- One of two blades on a drone rotor that turns anticlockwise, seen from above.
- It swings freely on a shouldered screw: shoulder 2.5 mm across and 3.5 mm long, head 4.8 mm. The pivot stands 5.25 mm from the rotor axis; the other blade's pivot is opposite.
- The nearest rotor axis is 168 mm away, with a rotor of the same size.
- Lift: 0.3 N a blade in hover at 7,500 rpm, 0.65 N at 11,000 rpm.
- Torque for both blades together: 13 N mm at most.
- Owners replace it with a small screwdriver.
- Two of the drone's four rotors turn clockwise; their blades are mirror images of this one and fit the same screws.
- Outdoors, dry weather.
- 200,000 a year, plus spares.

Lift and spin set this piece. It is moulded in PA6-GF30, since a blade with 0.6 mm edges needs the glass fibre's stiffness.

The blade reaches 70 mm from its pivot, so the rotor's radius is 75.3 mm and neighbouring discs stay 17 mm apart. The chord is widest, about 18 mm, near a quarter of the length, and narrows toward the tip. The pitch falls from about 13 degrees there to 8 at the tip, because the tip moves faster.

The hub is 3.4 mm high on a 3.5 mm shoulder, and its bore is 2.7 mm on 2.5, so the blade swings out by itself even with the screw tight. At 11,000 rpm about 1.25 g, centred 35 mm from the axis, pulls with some 58 N. The neck beside the hub is the weak section: 5 mm wide, about 8 MPa from the pull and 15 from lift. The tool has two plates, and its parting follows the twist.

Without a mark, nothing would tell this blade from the clockwise one, and a wrong blade pushes down and tips the drone over at take-off. So the upper face has a raised letter A, 3 mm high and 0.2 mm proud, 20 mm from the pivot; the clockwise blade stays plain. The arms' designer is asked to put the same letter, at the same size, on top of the front right and rear left arms, beside the motor. Their rotors turn anticlockwise, and without it owners cannot tell where this blade goes; the other two arms stay plain.

CAD program (build123d, mm):

```python
"""Anticlockwise blade."""

from functools import cache
from build123d import *

HUB_D = 5.4
HUB_H = 3.4
HUB_BORE = 2.7
BLADE_L, BLADE_EDGE = 70, 0.6
LETTER_R, LETTER_PROUD = 20, 0.2  # the letter's middle from the pivot, and its height above the upper face
BLADE_ROWS = [(0, -2.6, 2.6, 2, 0.05, 1.6, 0), (8, -3.8, 4, 2.1, 0.16, 1.6, 0.1), (16, -6.3, 10, 2.1, 0.22, 1.4, 0.7), (24, -6.8, 10.8, 1.7, 0.24, 1.3, 0.9), (32, -6.7, 9, 1.6, 0.22, 1.2, 0.8),
              (40, -6.4, 7.5, 1.7, 0.2, 1.1, 0.6), (48, -6, 6.1, 1.9, 0.18, 1.1, 0.5), (56, -5.4, 4.8, 2.3, 0.16, 1, 0.3), (64, -4.6, 3.6, 2.8, 0.15, 1, 0.2), (72, -3.8, 3, 3.4, 0.14, 0.9, 0.1)]
BLADE_PLAN = [(1, -2.2), (4, -2.5), (9, -4), (17, -6.3), (28, -6.8), (46, -6.1), (61, -4.7), (BLADE_L - 2, -2.9), (BLADE_L, -0.2), (BLADE_L - 2, 2.4), (60, 4.1), (48, 6.1), (35, 8.4),
              (24, 10.7), (19, 11.2), (15, 9.5), (11, 5.9), (7, 3.4), (4, 2.5), (1, 2.2)]


def blade_sheet(parting=False):
    """The twisted, cambered aerofoil, a little wider than the blade; with parting, all that lies under its middle."""
    rows = []
    for r, lead, trail, high, slope, thick, camber in BLADE_ROWS:
        def point(w, face):
            arch = 1 - (2 * (w - lead) / (trail - lead) - 1) ** 2
            edge = BLADE_EDGE if r > 0 else thick - 0.2
            return Vector(r, w, high - slope * w + camber * (arch - 0.8) + face * (edge + (thick - edge) * max(arch, -0.3)) / 2)

        spots = (lead - 1.6, (lead + trail) / 2, trail + 1.6)
        upper = [point(w, 0 if parting else 1) for w in spots]
        lower = [Vector(r, w, -9) for w in spots] if parting else [point(w, -1) for w in spots]
        curve = lambda p: Edge.make_bezier(p[0], p[1] * 2 - (p[0] + p[2]) / 2, p[2])
        rows.append(Wire([curve(upper), Edge.make_line(upper[2], lower[2]), curve(lower[::-1]), Edge.make_line(lower[0], upper[0])]))
    return Solid.make_loft(rows)


@cache
def make_clockwise_blade():
    with BuildPart() as blade:
        with BuildSketch():
            with BuildLine():
                Spline(*BLADE_PLAN)
                Line(BLADE_PLAN[-1], BLADE_PLAN[0])
            make_face()
        extrude(amount=8, both=True)
        add(blade_sheet(), mode=Mode.INTERSECT)
        Cylinder(HUB_D / 2, HUB_H, align=(Align.CENTER, Align.CENTER, Align.MIN))
        Hole(HUB_BORE / 2)
    return blade.part


def make_letter():
    """The raised A that tells this blade from the clockwise one; its top points to the tip, so that mirroring leaves it as it is."""
    with BuildPart() as letter:
        with BuildSketch():
            with Locations((LETTER_R, 0)):
                Polygon((-1.5, -1.3), (1.5, -0.3), (1.5, 0.3), (-1.5, 1.3), (-1.5, 0.75), (-0.8, 0.52), (-0.8, -0.52), (-1.5, -0.75), align=None)
                Polygon((-0.3, -0.35), (0.75, 0), (-0.3, 0.35), align=None, mode=Mode.SUBTRACT)
        extrude(amount=8)
        add(blade_sheet().translate((0, 0, LETTER_PROUD)), mode=Mode.INTERSECT)
    return letter.part


shape, letter = make_clockwise_blade(), make_letter()

with BuildPart() as piece:
    add(shape)
    add(letter)
    mirror(about=Plane.XZ, mode=Mode.REPLACE)

result = piece.part
```
